- First gear of a toy's wheel drive: it slows a small motor 24 to 1, and must keep the wheels from turning when the power is off.
- Datum: the motor's front face and its shaft.
- The shaft is 2 mm thick, round and plain, and 9 mm long. A boss of 6.1 mm round it stands 1.6 mm high.
- Mating gear: nylon, module 0.5, 24 straight teeth, 2.6 mm wide. Its axis crosses 8.5 mm from the shaft's, 8 mm from the motor's face.
- Free room: 3.6 mm round the shaft's axis, up to 13 mm from the face.
- Up to 9,400 rpm, and 1.3 mN·m at the motor's current limit. The mating gear then delivers 12 mN·m.
- Greased, in a closed case.
- 200,000 a year.

24 to 1 on 24 teeth means a single thread. The mating gear's pitch diameter is 12 mm, so a centre distance of 8.5 leaves 5 mm for the worm. With a lead of 1.57 mm the thread climbs at only 5.7°. The gear can't drive it backwards as long as friction stays above about 0.1.

The tooth force is small, 12 N·mm / 6 mm = 2 N, so plastic will do. Acetal runs well against nylon, and moulding gives the thread at no extra cost per piece. The mould parts through the axis, and a slide forms the bore.

Grease can bring the friction of this pair down to about 0.05, and then the thread alone no longer holds the wheels. The same 2 N at the gear would turn the shaft with 2 N × 2.5 mm × (0.10 − 0.05) = 0.25 N·mm. The brushes and magnets of such a small motor resist with about 0.3 N·mm. That should hold, but the margin is thin, so the drive must be tried with its grease before the mould is ordered.

That bore is 1.94 mm, a press fit on the plain shaft, with 0.9 mm of wall under the thread. The worm runs from 3 to 12 mm along the shaft. It clears the motor's boss, grips 6 mm of steel and reaches at least 4 mm past the gear's centre on both sides. I thin the thread by 0.08 mm for running clearance.

The model, in CadQuery:

```python
"""Worm, along z. Its end at the motor is z = 0, which lies 3 mm in front of the motor's face."""

import math
import cadquery as cq

MODULE = 0.5
WORM_PITCH_D = 5
WORM_SPAN = (3, 12)
WORM_THIN = 0.08
PRESSURE_ANGLE = 20
PRESS = 0.06
MOTOR_SHAFT_D = 2
PITCH = math.pi * MODULE

length, tip, root = WORM_SPAN[1] - WORM_SPAN[0], WORM_PITCH_D / 2 + MODULE, WORM_PITCH_D / 2 - 1.25 * MODULE
gap = [(r, (PITCH / 2 + WORM_THIN) / 2 + (r - WORM_PITCH_D / 2) * math.tan(math.radians(PRESSURE_ANGLE))) for r in (root, tip + 0.05)]
corners = [*gap, *((r, -z) for r, z in reversed(gap))]
helices = [cq.Wire.makeHelix(PITCH, PITCH, r, center=cq.Vector(0, 0, z)).Edges()[0] for r, z in corners]
sides = [cq.Face.makeRuledSurface(a, b) for a, b in zip(helices, helices[1:] + helices[:1])]
ends = [
    cq.Face.makeFromWires(cq.Wire.makePolygon([cq.Vector(r, 0, z + rise) for r, z in corners], close=True))
    for rise in (0, PITCH)
]
turn = cq.Workplane(obj=cq.Solid.makeSolid(cq.Shell.makeShell(sides + ends)))

worm = cq.Workplane("XY").transformed(rotate=(0, 0, 45)).cylinder(length, tip, centered=(True, True, False))
for k in range(-1, math.ceil(length / PITCH) + 1):
    worm = worm.cut(turn.translate((0, 0, k * PITCH)))
worm = worm.faces(">Z").workplane(origin=(0, 0, 0)).hole(MOTOR_SHAFT_D - PRESS)

result = worm
```
